- Connects two air bellows in line on the back of a finger, lets air through, and keeps both from buckling.
- Datum: its middle, with y along the finger and z away from it.
- The bellows' folds begin at y ±6.5 and run 27 mm. Their necks are 3.5 mm long with an 11.2 mm bore and 0.8 mm wall, and have a 0.35 mm bead 1.9 mm before the folds. A ring of 12.6 mm bore clamps each neck. Inside the folds 11.2 mm is free.
- A holder grips the middle: jaws 3.7 mm long with a 9.5 mm bore, open upward through an 8 mm mouth, whose hooks face down 0.9 mm above the axis.
- On a straight finger a tubular stop, 8.4 mm across, waits at y ±20. This part must meet it there and still pass air.
- Each bellows pushes with up to 15 N, or pulls with 8 N.
- 60,000 a year.

Everything sits on one axis, so this is a hollow turned shape, injection-moulded in ABS. The mould parts lengthwise, which frees the groove and beads, and a core pin comes from each end. The bore is 5.4 mm in the middle and widens outward for draft.

The spigots are 11.4 mm across, 0.2 mm over the necks' bore. They leave 0.6 mm under the ring for a 0.8 mm wall, which seals by a quarter's squeeze.

From each spigot a 9 mm guide, tapering to 8.4 mm, runs 13.5 mm into the folds and ends at y ±20. There it butts on its opposite number and ends the finger's extension. A notch 2 mm wide and 1.2 mm deep across each tip keeps the air path open when they touch.

The holder takes a groove 9.4 mm across and 4 mm wide, between flanges of 12.8 mm. Two flats, 7.6 mm apart, stand in its mouth and leave ledges 0.8 mm above the axis. The hooks catch these about 0.6 mm deep.

The model, in CadQuery:

```python
"""Collar."""

import math
import cadquery as cq

NECK_D, NECK, NECK_WALL = 12.8, 3.5, 0.8  # the bellows' neck: outside diameter, length and wall
BELLOWS = 27
BEAD = [(0, -2.7), (0.35, -1.9), (0, -1.1)]  # (rise, y from the first fold): a ring is shut in between this bead of the neck and the fold
NECK_STRETCH = 0.2
NECK_BARB = 0.2
BAND_D, BAND, GROOVE_D, GROOVE = 12.8, 6, 9.4, 4  # the collar's middle, with the groove for its holder
GUIDE_D, GUIDE_TAPER, GUIDE_NOTCH, COLLAR_BORE = 9, 0.6, (2, 1.2), 5.4  # the hollow guides inside the folds
LEDGE, LEDGE_FLATS = 0.8, 7.6  # the holder's hooks catch 0.6 deep on two ledges in the groove
GAP = 2 * NECK + BAND  # from one bellows' folds to the next one's
DRAFT = 0.6


def tan(angle):
    return math.tan(math.radians(angle))


def turned_part(profile):
    """A solid of revolution about y, from (radius, y) corners."""
    return cq.Workplane("XY").polyline(profile).close().revolve(360, (0, 0, 0), (0, 1, 0))


FIRST_FOLD = GAP / 2  # from the middle of a band
SPIGOT_END = FIRST_FOLD + 1.2


def band_half():
    """Groove, flange and the spigot for a bellows' neck, from the middle of a band; the neck's ring lies between its bead and its barb."""
    radius = (NECK_D + NECK_STRETCH) / 2 - NECK_WALL
    barb = radius + NECK_BARB / 2
    return [(GROOVE_D / 2, 0), (GROOVE_D / 2, GROOVE / 2), (BAND_D / 2, GROOVE / 2 + 0.05), (BAND_D / 2, BAND / 2 - 0.05), (radius, BAND / 2),
            *[(radius + rise, FIRST_FOLD + y) for rise, y in BEAD], (radius, FIRST_FOLD), (barb, FIRST_FOLD + 0.15), (barb, FIRST_FOLD + 0.35), (radius - 0.5, SPIGOT_END)]


def guide_bore(reach):
    """The bore of a spigot and its guide, drafted from the middle of the band."""
    end = FIRST_FOLD + reach
    return [(COLLAR_BORE / 2 + end * tan(DRAFT), end), (COLLAR_BORE / 2, 0)]


def guided_half(reach):
    """Half a collar. Its guide reaches so far into the folds, up to the joint: it keeps them from buckling, and when the finger is straight
    it butts on the guide that comes from the other end, so that suction can't bend the joint backward. Air passes the notch in its tip."""
    end, tip = FIRST_FOLD + reach, (GUIDE_D - GUIDE_TAPER) / 2
    body = turned_part([*band_half(), (GUIDE_D / 2, SPIGOT_END + 0.1), (tip, end - 0.8), (tip - 0.3, end), *guide_bore(reach)])
    notch = (
        cq.Workplane("XY")
        .box(2 * GUIDE_D, 2 * GUIDE_NOTCH[1], GUIDE_NOTCH[0])
        .edges("|X").fillet(0.5)
        .translate((0, end, 0))
    )
    return body.cut(notch)


def with_ledges(body):
    """The collar, with the two ledges in its groove."""
    ledges = (
        cq.Workplane("XZ")
        .pushPoints([(side * (LEDGE_FLATS + GROOVE_D) / 2, LEDGE + GROOVE_D / 2) for side in (-1, 1)])
        .rect(GROOVE_D, GROOVE_D)
        .extrude(GROOVE / 2, both=True)
    )
    return body.cut(ledges)


def two_guides(rear, front):
    return with_ledges(guided_half(rear).rotate((0, 0, 0), (0, 0, 1), 180).union(guided_half(front)))


result = two_guides(BELLOWS / 2, BELLOWS / 2)
```
